The forearm of a small servo robot needs a main frame that holds the elbow servo and leads out to the gripper. Datum is the elbow axis in the arm's plane, x toward the tail, z up: the servo's shaft points to -y, its flange fills y -13.5 to -11, its case is 40.5 x 20 centred at x -10.25 and passes outward to y -20.5, and its screws, 2.9 x 8 with 0.5 mm washers, sit at x -34.75 and 14.25, z ±5, driven from +y. A second side plate starts at y 19.5; two spacers 35 long have pairs of tabs, 3.4 x 20.5, at x -78 ± 4.6 and 26 ± 4.6 with a screw between, and the gripper's neck, 35 wide, is screwed at (-89.5, -40) and (-83.2, -20.5). The upper arm's brace stays 41 mm from the axis, leads leave downward, and stall torque is 1.08 N m; 100 a year, indoors.

Side and roof are one piece, because a corner printed whole is stiffer than one held by screws. The driven side lies on the bed and the 2.5 mm roof stands up from it, so the PLA needs no support.

The side is 4 mm thick, from y -19.5 to -15.5. The servo's top passes a window with 0.2 mm of play, whose edges help to take the torque. Pads 2 mm high bring the wall up to the flange. Their pilots stop 0.6 mm short of the outer face, so no screw shows or sticks out toward the upper arm.

Underneath, the frame is open, which lets the lead out. The tail ends within 39 mm of the axis and so clears the brace.

At the front the side drops to z -45.5, which puts plastic round both neck screws. The spacers' slots are 0.8 mm longer toward the roof.

CAD program (CadQuery, mm):

```python
"""Forearm body. The driven side and the roof, in one."""

from math import cos, radians, sin
import cadquery as cq

HAND_X, HAND_Z, HAND_TILT = -89.5, -40, 18   # front neck screw from the elbow; the hand points this far forward of square
FIT = 0.2                        # play a side between printed pieces
NOZZLE = 0.4                     # sharp printed corners are rounded by this much
BIG_CLEAR, BIG_PILOT = 3.2, 2.3          # 2.9 self-tapping screws
SERVO_L, SERVO_W, SERVO_OFFSET = 40.5, 20, 10.25   # the case's middle lies this far from the shaft
SERVO_FLANGE = 2.5
SERVO_PITCH_L = 49
SERVO_PITCH_W = 10
HORN_TOP = 19
SERVO_HOLES = [(SERVO_OFFSET + i * SERVO_PITCH_L / 2, j * SERVO_PITCH_W / 2) for i in (-1, 1) for j in (-1, 1)]
DRIVEN_Y = -30
TAB_T = 3.4
TAB_L = 20.5
TAB_PITCH = 9.2
FLANGE_Y = DRIVEN_Y + HORN_TOP                    # shoulder and elbow servos, flange underside
FORE_Y, FORE_INNER, SIDE_T = 2, 35, 4
ROOF_Z, ROOF_T, BELLY_Z = 14.5, 2.5, -15
CROWN = [(-69, ROOF_Z), (-78, 18.3), (-86.2, 15.8)]
CHEEK = [(-95, -45.5), (-82, -45.5), (-70, BELLY_Z)]
KEEL = [(-16, BELLY_Z), (22.5, -22)]
TAIL = [(35, -11.5), (38.5, 1), (34, ROOF_Z)]
SPACER_X = (-78, 26)
SLOT_EXTRA = 0.8                 # the forearm's slots run on toward the roof
PAD_PILOT = 4.2                  # blind holes for the elbow servo's screws
NEAR_Y = FORE_Y - FORE_INNER / 2
NECK_SCREWS = (0, -20.5)


def side(y):
    """The workplane at y whose axes are x and z; its normal is -y."""
    return cq.Workplane("XZ", origin=(0, y, 0))


def row(count, pitch):
    return [(k - (count - 1) / 2) * pitch for k in range(count)]


def tab_slots(x, z, extra=0):
    return (
        side(NEAR_Y)
        .pushPoints([(x + d, z + extra / 2) for d in row(2, TAB_PITCH)])
        .rect(TAB_T + 2 * FIT, TAB_L + 2 * FIT + extra)
        .pushPoints([(x, z)])
        .circle(BIG_CLEAR / 2)
        .extrude(SIDE_T)
    )


def neck_screw(along):
    return HAND_X - along * sin(radians(HAND_TILT)), HAND_Z - along * cos(radians(HAND_TILT))


def forearm_side():
    plate = (
        side(NEAR_Y)
        .moveTo(*CROWN[0])
        .threePointArc(CROWN[1], CROWN[2])
        .polyline([*CHEEK, *KEEL, TAIL[0]], includeCurrent=True)
        .threePointArc(TAIL[1], TAIL[2])
        .close()
        .extrude(SIDE_T)
        .edges("|Y").edges("<Z").fillet(NOZZLE)
    )
    for x in SPACER_X:
        plate = plate.cut(tab_slots(x, 0, SLOT_EXTRA))
    screws = side(NEAR_Y).pushPoints([neck_screw(a) for a in NECK_SCREWS]).circle(BIG_CLEAR / 2).extrude(SIDE_T)
    return plate.cut(screws)


pad_y = FLANGE_Y - SERVO_FLANGE
under = [(x, z - ROOF_T - 0.3 * k) for k, (x, z) in enumerate(CROWN)]
roof = (
    side(NEAR_Y)
    .moveTo(*CROWN[0])
    .threePointArc(CROWN[1], CROWN[2])
    .lineTo(*under[2])
    .threePointArc(under[1], under[0])
    .lineTo(TAIL[-1][0], ROOF_Z - ROOF_T)
    .lineTo(*TAIL[-1])
    .close()
    .extrude(-FORE_INNER)
)

# Pads behind the wall take the elbow servo's flanges
pads = (
    side(NEAR_Y)
    .pushPoints([(-x, z) for x, z in SERVO_HOLES])
    .circle(3.6)
    .extrude(-(pad_y - NEAR_Y))
)
body = forearm_side().union(roof).union(pads)

pilot = (
    cq.Workplane("XY")
    .polyline([
        (0, 0),
        (BIG_PILOT / 2, 0),
        (BIG_PILOT / 2, -PAD_PILOT),
        (0.5, -PAD_PILOT - 1.2),
        (0, -PAD_PILOT - 1.2),
    ])
    .close()
    .revolve(360, (0, 0, 0), (0, 1, 0))
)
for x, z in SERVO_HOLES:
    body = body.cut(pilot.translate((-x, pad_y, z)))

servo_window = (
    side(NEAR_Y)
    .center(-SERVO_OFFSET, 0)
    .rect(SERVO_L + 2 * FIT, SERVO_W + 2 * FIT)
    .extrude(SIDE_T)
)

result = body.cut(servo_window)
```
